- Four of these per sawhorse are the pivots on which the leg brackets fold. They also give the friction that keeps the legs folded.
- In order from outside: a disc spring, 20 x 10.2 x 1.1 mm and 1.55 mm high when free; the beam's side, 1.9 mm steel with 0.07 mm of paint on each face and a 10.3 mm hole; then the bracket's ear, 2.66 mm with a 6.6 mm hole, and a 5 mm thick M6 weld nut.
- The screw turns with the ear, and the beam's side turns on the screw.
- The spring should press with 1 to 1.5 kN, without depending on how hard the screw is tightened.
- Side load, if the horse's feet slide freely: 1,420 N; 2,130 N for proof.
- Driven from outside on the line, and must not work loose.
- 200,000 a year, in rain and sawdust.

Tightening must not set the friction, so the screw has a shoulder that locks against the ear and leaves a fixed space for the spring. The shoulder is 3.3 mm long. Take off 1.9 mm of steel and 0.14 mm of paint, and the disc has 1.26 mm, squeezed by 0.29 mm: about 1.3 kN.

The shoulder is 10 mm across, so 2,130 N on the 1.9 mm flange is only 112 MPa of bearing. The M6 thread part is 9 mm long and comes through ear and nut with 1.3 mm to spare. A 1 mm neck under the shoulder lets the thread be rolled and the shoulder seat fully.

A low domed head, 19.5 mm across, presses on the disc. Its cross recess is 3 mm deep and lies over the solid shoulder.

At this volume it is cold headed from 23MnB4, thread rolled, tempered to class 8.8 and zinc plated. It is tightened to 8 N m with thread lock.

The model, in FreeCAD:

```python
"""Pivot screw. Origin under the head."""

import math

import FreeCAD as App
import Part
from FreeCAD import Vector

BEAM_T = 1.9
SCREW_HEAD_D, SCREW_HEAD_H, RECESS_L, RECESS_W, RECESS_DEPTH = 19.5, 3.2, 7.5, 1.4, 3
SHOULDER_D = 10
SCREW_L = 9
EAR_GAP = 0.3  # for the coats and to put the bracket in; the spring closes what is left
DISC_T = 1.1
M6_D = 6
M6_BLANK = 5.35
M6_NECK = 1
SHOULDER_L = DISC_T + BEAM_T + EAR_GAP


def make_m6_shank(length):
    neck = Part.makeCylinder(M6_BLANK / 2, M6_NECK)
    thread = Part.makeCylinder(M6_D / 2, length - M6_NECK, Vector(0, 0, M6_NECK))
    end_edges = [e for e in thread.Edges if e.BoundBox.ZMin > length - 0.01]
    return thread.makeChamfer(0.6, end_edges).fuse(neck)


def cross_recess(depth):
    def bar(length, width):
        return Part.makeBox(length, width, depth, Vector(-length / 2, -width / 2, 0))

    middle = bar(2.4 * RECESS_W, 2.4 * RECESS_W).rotated(
        Vector(0, 0, 0), Vector(0, 0, 1), 45
    )
    return (
        bar(RECESS_L, RECESS_W)
        .multiFuse([bar(RECESS_W, RECESS_L), middle])
        .removeSplitter()
    )


def make_dome_head(d, h):
    rise = h - h / 6
    radius = ((d / 2) ** 2 + rise**2) / (2 * rise)
    half_angle = math.asin(d / 2 / radius) / 2
    middle = Vector(
        radius * math.sin(half_angle), 0, h - radius * (1 - math.cos(half_angle))
    )
    centre = Vector(0, 0, 0)
    corner = Vector(d / 2, 0, 0)
    rim = Vector(d / 2, 0, h / 6)
    top = Vector(0, 0, h)
    profile = Part.Wire(
        [
            Part.LineSegment(centre, corner).toShape(),
            Part.LineSegment(corner, rim).toShape(),
            Part.Arc(rim, middle, top).toShape(),
            Part.LineSegment(top, centre).toShape(),
        ]
    )
    return Part.Face(profile).revolve(Vector(0, 0, 0), Vector(0, 0, 1), 360)


shoulder = Part.makeCylinder(SHOULDER_D / 2, SHOULDER_L, Vector(0, 0, -SHOULDER_L))
shank = (
    make_m6_shank(SCREW_L)
    .rotated(Vector(0, 0, 0), Vector(1, 0, 0), 180)
    .translated(Vector(0, 0, -SHOULDER_L))
)
# runs 1 mm out above the head
recess = cross_recess(RECESS_DEPTH + 1).translated(
    Vector(0, 0, SCREW_HEAD_H - RECESS_DEPTH)
)

screw = (
    make_dome_head(SCREW_HEAD_D, SCREW_HEAD_H)
    .fuse(shoulder)
    .fuse(shank)
    .cut(recess)
    .removeSplitter()
)

result = screw
Part.show(result)
```
